Design the end stop for a robot wrist's bending axis. The head must turn freely to 120° each way and be caught within 15° after that, on both sides.

Datum is the bending axis, with x forward along the arm and y along the axis. The fixed aluminium housing has a flat seat at y = 73, from x = −123 to −88 and 48 mm to each side of the middle. The head swings past with its flanks 46 mm from its own centreline at the axis, widening to 58 mm at 123 mm out. It is cast aluminium too, and reaches up to y = 69. From 82 mm out, its upper edges are rounded by about 15 mm. Stay within 25 mm of the seat.

The drive pushes with up to 110 N m and turns the head at up to 360°/s. After a crash the stop should be cheap to replace. 400 robots a year, one stop each, in welding dust.

One bar across the seat can catch the head on both sides, one end for each direction. I saw it from flat S235 bar, 22 × 16 mm. A new piece costs two saw cuts and two holes. It does not spare the head, though: even soft steel is harder than cast aluminium, so in a crash the flank takes the dent.

The length sets the angle. With ends 35 mm from the middle on the front edge, the flank arrives at about 126°. The ends are mitred at 25° and lean toward the flank. Square ends would meet it on a sharper edge.

The bar reaches from y = 57 to 73, so it overlaps the head by 12 mm. The head's edge is rounded there, so the bar's lower corner strikes first. Each millimetre that it dents the flank lets the head turn 0.7° further, and 9° are in hand.

The flank strikes about 84 mm along the head, so 110 N m makes 1.3 kN. Two M6 at 10 kN each hold 1.5 kN apiece by friction alone, even in aluminium. The force lands 19 mm outside the nearer screw and also turns the bar, so that this screw carries 1.4 kN. It holds, with little to spare.

That is the drive's steady push. A head that runs in at 360°/s strikes harder, and the bar then slips in its holes until the screws themselves stop it. I have not worked out that blow: run a loaded head into the stop at full speed before the series starts. The screws' heads lie in counterbores 9 mm deep.

The model, in OpenSCAD:

```openscad
// Stop block.

$fn = 96;

eps = 0.01;

CLEARANCE = 6.6;  // M6
COUNTERBORE = 11;

// the heads bear at level and clamp grip mm
level = 66;
grip = 7;
spots = [[-106, -16], [-106, 16]];  // x and z
sunk = 10;
past = 1;

STOP_BAR = [-117, 57, -95, 73, 40];  // x and y from, x and y to, half length
STOP_BEVEL = 25;

x0 = STOP_BAR[0];
y0 = STOP_BAR[1];
x1 = STOP_BAR[2];
y1 = STOP_BAR[3];
half = STOP_BAR[4];
lean = (x1 - x0) / 2 * tan(STOP_BEVEL);

module bar() {
    translate([0, y1, 0])
        rotate([90, 0, 0])
            linear_extrude(y1 - y0)
                polygon([
                    [x0, -half - lean],
                    [x1, -half + lean],
                    [x1, half - lean],
                    [x0, half + lean]
                ]);
}

// Clearance hole for a screw, with a counterbore for its head; the head faces -y.
module clear() {
    rotate([90, 0, 0]) {
        cylinder(h = sunk, d = COUNTERBORE);
        translate([0, 0, -grip - past])
            cylinder(h = grip + past + eps, d = CLEARANCE);
    }
}

difference() {
    bar();
    for (at = spots)
        translate([at[0], level, at[1]])
            clear();
}
```
